A small walking toy is driven by one spring, wound by hand.

- Give at least 45 N mm fully wound, and at least 8 turns of winding.
- Inner end: holds on a drum 9.8 mm across, in a slot 1.0 mm wide that turns inward through 110 degrees round an edge of 0.78 mm radius.
- Outer end: holds on a bar 1.3 mm high and 0.5 mm thick, over a window 3.6 mm wide. The bar is 26.4 mm in front of the drum's axis and level with it. The end must be free to swivel there.
- Room along the axis: 6.5 mm between a wall and a flange.
- Room when run down, from the drum's axis: 45 mm up, 13 down, 30 to the rear and 29 to the front.
- In that room: two axle sleeves 3.8 mm across, parallel to the drum, 22.5 mm in front of its axis and 22.5 mm behind, both 4.7 mm below it. A gear 13.4 mm across, centred 31.1 mm behind the axis and 0.5 mm above it, reaches 1 mm past the flange's face toward the wall.
- A hand may turn 25 % harder once the spring is fully wound.
- Yearly number: 60,000.

Torque and turns call for a long thin strip: 301 stainless, 6 × 0.2 mm with round edges and about 850 mm long. It gives 5.6 N mm a turn. It closes solid on the drum after 9.6 turns at 54 N mm, where the mean bending stress is 54 × 6 / (6 × 0.2²) = 1,350 MPa. The hard-rolled grade, stress relieved after coiling, has a proof stress of 1,700 MPa, against an estimated 1,620 at the worst coil. Once the coils are solid, a harder hand only pulls on the strip.

There is little room below the axis, so the free coils bunch there and open upward. Run down, they clear the rear sleeve by 1.8 mm and the gear by 1.4 mm. They stand open to a child's fingers, which the square edges of a slit strip could cut. The strip is therefore ordered with its edges dressed fully round, to a radius of 0.1 mm; the program leaves them square. The rounding takes 1.4 % off the torque worked out above, which leaves 53 N mm, and the stress stays as it is. The tongue is cut from the strip and loses the round edges, so its sides and shoulders are deburred before it is curled. Round edges do not stop the coils from trapping a finger: their tops stand up to 4.9 mm apart and close as the spring is wound. EN 71-1 allows a spiral spring within reach only if its gaps stay at 3 mm or less, so the toy must have a guard over the coils, outside the room they are given; the model still lacks this guard.

The outer end narrows to a 3.2 mm tongue with rounded shoulders. It enters the window straight and is then curled through 300 degrees round the bar. The eye can swivel and the strip pulls straight. The inner end is a 110 degree hook that the pull draws into the slot.

The part in CadQuery (millimetres):

```python
"""Mainspring. The eye swivels on its bar as the coils close, so the strip pulls straight and lies over no edge.

x runs to the rear from the bar's front face, y up from the underside of the toy's frame, and z along the drum, from the
wall at -6.8 to the flange at -0.3. The drum's axis is at ARBOR."""

from math import cos, dist, radians, sin, sqrt
import cadquery as cq


def polar(radius, angle, about=(0, 0)):
    return (about[0] + radius * cos(radians(angle)), about[1] + radius * sin(radians(angle)))


ARBOR = (26.6, 8.1)
SHEET = 0.5
WINDOWS = ((2.8, 4.1), (6.1, 7.5))
STRIP_W, STRIP_Z = 6, -3.6
STRIP_T = 0.2  # ordered with fully round edges, which are drawn square here
TONGUE_W = 3.2
HOOK_R, EYE_ANGLE = 0.9, 300  # the tongue is curled shut round the anchor bar
SEATED = 0.02  # play where the strip lies on a face
RISE_ARCS = ((10, 7), (64, 20), (31, 30), (20, 33), (25, 90))  # radius and angle, up to the rearmost point
COILS = ((4.9, 42.9, 48.8), (6.5, 38.8, 46.3), (9.5, 33.8, 43.8), (12.7, 28.7, 41.2), (15.2, 24.6, 39.0),
         (17.1, 21.4, 37.0), (18.8, 18.2, 35.0), (20.1, 15.8, 33.2))  # front, top and rear of each coil
LAST_COIL_GAP = 0.2  # off the drum, opposite the inner hook
INNER_HOOK_AT, INNER_HOOK_ANGLE, INNER_HOOK_L = -80, 110, 0.7  # raked so that the pull draws it into the hub
DRUM_D = 9.8
ARBOR_TURN = 37


class Path:
    """A centre line of straights and arcs, as a bending machine runs it; a positive angle turns left."""

    def __init__(self, start, heading):
        self.at, self.heading, self.moves = start, heading, []

    def feed(self, length):
        self.moves.append((self.at, self.heading, length, 0, 0))
        self.at = polar(length, self.heading, self.at)
        return self

    def bend(self, radius, angle):
        side = 90 if angle > 0 else -90
        self.moves.append((self.at, self.heading, 0, radius, angle))
        self.at = polar(radius, self.heading + angle - side, polar(radius, self.heading + side, self.at))
        self.heading += angle
        return self

    def parallel(self, offset):
        """The parallel on the left, as the start, middle and end of each move; a straight has no middle."""
        points = []
        for at, heading, length, radius, angle in self.moves:
            start = polar(offset, heading + 90, at)
            if angle:
                side = 90 if angle > 0 else -90
                centre = polar(radius, heading + side, at)
                points.append([polar(dist(centre, start), heading - side + angle * k / 2, centre) for k in range(3)])
            else:
                points.append([start, None, polar(length, heading, start)])
        return points

    def band(self, thickness):
        """The section of a strip that follows the line."""
        left, right = self.parallel(thickness / 2), self.parallel(-thickness / 2)
        back = [(end, middle, start) for start, middle, end in reversed(right)]
        section = cq.Workplane("XY", origin=(0, 0, STRIP_Z)).moveTo(*left[0][0])
        for _, middle, end in [*left, (None, None, back[0][0]), *back]:
            section = section.threePointArc(middle, end) if middle else section.lineTo(*end)
        return section.close()


HUB_COIL_R = (DRUM_D + STRIP_T) / 2 + SEATED
NOSE_R = HOOK_R - STRIP_T / 2 - SEATED  # the edge of the hub's slot, round which the inner hook lies
EYE_CENTRE = (SHEET / 2, WINDOWS[1][1] + sqrt(NOSE_R ** 2 - (SHEET / 2) ** 2))
EYE_ROOT = polar(HOOK_R, 180, EYE_CENTRE)
TONGUE_L = HOOK_R * radians(EYE_ANGLE)
SHOULDER_R = (STRIP_W - TONGUE_W) / 2
NOTCH_W, NOTCH_L = 2 * STRIP_W, TONGUE_L + 3 * SHOULDER_R
NOTCHES = [(EYE_ROOT[0], EYE_ROOT[1] + SHOULDER_R - NOTCH_L / 2, STRIP_Z + side * (TONGUE_W + NOTCH_W) / 2) for side in (1, -1)]


def mainspring_line():
    """From the root of the eye to the tip of the inner hook, run down."""
    line = Path(EYE_ROOT, 90).feed(SHOULDER_R)
    for radius, angle in RISE_ARCS:
        line.bend(radius, -angle)
    hook_at, last_r = ARBOR_TURN + INNER_HOOK_AT, HUB_COIL_R + LAST_COIL_GAP / 2
    x, y = polar(-LAST_COIL_GAP / 2, hook_at, ARBOR)
    for front, top, rear in (*COILS, (x - last_r, y + last_r, x + last_r)):
        radius = (rear - front) / 2
        span, drop = line.at[0] - front, line.at[1] - (top - radius)
        line.bend((span + drop) / 2, -90).bend((span - drop) / 2, -90).bend(radius, -180)
    return line.bend(last_r, hook_at).bend(HOOK_R, -INNER_HOOK_ANGLE).feed(INNER_HOOK_L)


curled = True

tongue = Path(EYE_ROOT, -90).bend(HOOK_R, EYE_ANGLE) if curled else Path(EYE_ROOT, -90).feed(TONGUE_L)
strip = mainspring_line().band(STRIP_T).extrude(STRIP_W / 2, both=True)
notches = (  # the shoulders of the tongue
    cq.Workplane("XY")
    .pushPoints(NOTCHES)
    .box(2 * STRIP_T, NOTCH_L, NOTCH_W)
    .edges("|X")
    .fillet(SHOULDER_R)
)
result = strip.cut(notches).union(tongue.band(STRIP_T).extrude(TONGUE_W / 2, both=True))
```
